- Limits the swing of a robot's elbow if the controller fails. Angles and radii are about the elbow axis, in the elbow's own frame.
- Fixed to the elbow by four M6 threads, at radii 67 and 93 mm on the lines at 35° and 197°. A hub 112 mm across stands in the middle.
- It meets a padded block on the upper arm, from radius 126 to 156 mm, with pad faces 30 mm to each side of its centre line. In normal use the block's centre moves from 216° through 270° to 16°; contact must come just beyond either end.
- Axial room: 12.5 mm between elbow and upper arm. The block fills the 12 mm next to the arm.
- A 5 mm gauge pin passes at radius 81 mm, 197°.
- Drive peak 160 N m. In a full-speed crash this part should give way before the castings.
- 40 per year.

Two separate arms would be simplest, but each would hang on two M6 screws 26 mm apart. A bending load of 6.9 kN at radius 141 mm would put 14 kN on one and 21 kN on the other, which shears them. So both arms belong to one ring, 116 mm inside and 152 mm outside, and all four screws share: about 3.4 kN from the moment plus 1.7 kN directly.

The neck is the fuse. The pad pushes square to the slanted flank, so the lever to the neck's root, at radius 105 mm, is 141 - 105 x cos 18° = 41 mm. At 20 x 8 mm in S355 the neck starts to fold at 8 x 20² / 4 x 355 / 41 mm = 6.9 kN, and hardens as it bends. The drive's own peak gives 160 / 0.141 = 1.1 kN and only 87 MPa, so leaning on the stop does no harm.

Each tip widens on the side that strikes, with a flank slanted by 18° so that it meets the pad nearly flat. Everything is a flat outline, so it is laser-cut from 8 mm plate and zinc plated, and cheap to renew. A 7 mm hole clears the gauge pin.

CAD program (CadQuery, mm):

```python
"""Stop dog."""

import math
import cadquery as cq

CLEAR = {3: 3.4, 4: 4.5, 5: 5.5, 6: 6.6, 8: 9, 10: 11, 12: 13.5}


def polar(radius, angle):
    return radius * math.cos(math.radians(angle)), radius * math.sin(math.radians(angle))


DOG_ANGLES = (197, 35)
DOG_SCREWS = [(67, 0), (93, 0)]
DOG_ZERO = 81
DOG = 8
DOG_RING = (58, 76)
DOG_ARM = [(60, -26), (105, -10), (156, -10), (156, 20), (125, 10), (105, 10), (60, 26)]  # its slanted flank meets the pad just beyond the range; a crash bends its neck
ZERO_PIN = 5
J3_ZERO = polar(DOG_ZERO, DOG_ANGLES[0])

# the disc's seam is turned under an arm, so that only true corners are filleted
dog = cq.Workplane("XY").circle(DOG_RING[1]).extrude(DOG).rotate((0, 0, 0), (0, 0, 1), DOG_ANGLES[1])
for angle, side in zip(DOG_ANGLES, (1, -1)):
    arm = (
        cq.Workplane("XY")
        .polyline([(x, side * y) for x, y in DOG_ARM])
        .close()
        .extrude(DOG)
        .rotate((0, 0, 0), (0, 0, 1), angle)
    )
    dog = dog.union(arm)

dog = (
    dog.edges("|Z")
    .fillet(3)
    .cut(cq.Workplane("XY").circle(DOG_RING[0]).extrude(DOG))
    .pushPoints([polar(r, angle) for angle in DOG_ANGLES for r, _ in DOG_SCREWS])
    .circle(CLEAR[6] / 2)
    .cutThruAll()
    .pushPoints([J3_ZERO])
    .circle((ZERO_PIN + 2) / 2)
    .cutThruAll()
)

result = dog
```
